The pin joins a robot's push rod to a fork and passes 24 kN, reversing, from the rod's eye to a taper roller bearing on each side. Measured from the middle of the eye, which is 42 mm wide and bored Ø32 H6, the bearings' 30 mm bores begin 39 mm out and are 16 mm long; a 40 mm lip seal runs between eye and bearing on each side, 26 to 33 mm out, and on one side a loose ring of Ø40 × 18 already fills that place. It must go in from the other side and never creep in the eye. 400 a year, in greased pivots.

The pin must not turn in the eye, so its Ø32.03 seat is a shrink fit. Chilled, it slides in by hand until its collar stops on the eye's face. The leading journal is Ø30.02 and passes the eye freely, and a 3 mm taper starts the seat.

The collar is Ø40 and 18 mm long. It sets the depth, backs the near bearing and gives the seal its track; the loose ring does the last two at the far end.

Each bearing takes 12 kN, about 26 mm from the eye: 312 N m on Ø30 is 118 MPa. That reverses with every cycle, so I choose 42CrMo4, turned, hardened and then ground on seat, journals and collar. The ends stand 0.5 mm past the bearings, which makes 111 mm in all.

The part in CadQuery (millimetres):

```python
"""Push pin."""

import cadquery as cq

SNUG = 0.02
BREAK = 0.5  # edges of turned pieces

PIVOT_BORE, PIVOT_CONE = 30, 16  # 30206
FORK_SEAL = (40, 62, 7)
SPACER_LENGTH, SEAL_LEAD = 18, 2
PIN_SEAT = 32
PIN_PRESS = 0.03
PRESS_LEAD = 3
PUSH_EYE_HALF = 21
END_CHAMFER = 1

JOURNAL = (PIVOT_BORE + SNUG) / 2

half = PUSH_EYE_HALF
end = half + SPACER_LENGTH + PIVOT_CONE + BREAK
r = (PIN_SEAT + PIN_PRESS) / 2
collar_r = FORK_SEAL[0] / 2
collar_end = half + SPACER_LENGTH

# The pin's half section (radius, z)
PUSH_PIN = [
    (0, -end),
    (JOURNAL - END_CHAMFER, -end),
    (JOURNAL, -end + END_CHAMFER),
    (JOURNAL, -half),
    (r, PRESS_LEAD - half),
    (r, half),
    # collar: it stops on the eye's near face, and a lip seal runs on it
    (collar_r - BREAK, half),
    (collar_r, half + BREAK),
    (collar_r, collar_end - SEAL_LEAD),
    (collar_r - SEAL_LEAD, collar_end),
    (JOURNAL, collar_end),
    (JOURNAL, end - END_CHAMFER),
    (JOURNAL - END_CHAMFER, end),
    (0, end),
]

result = cq.Workplane("XZ").polyline(PUSH_PIN).close().revolve(360, (0, 0), (0, 1))
```
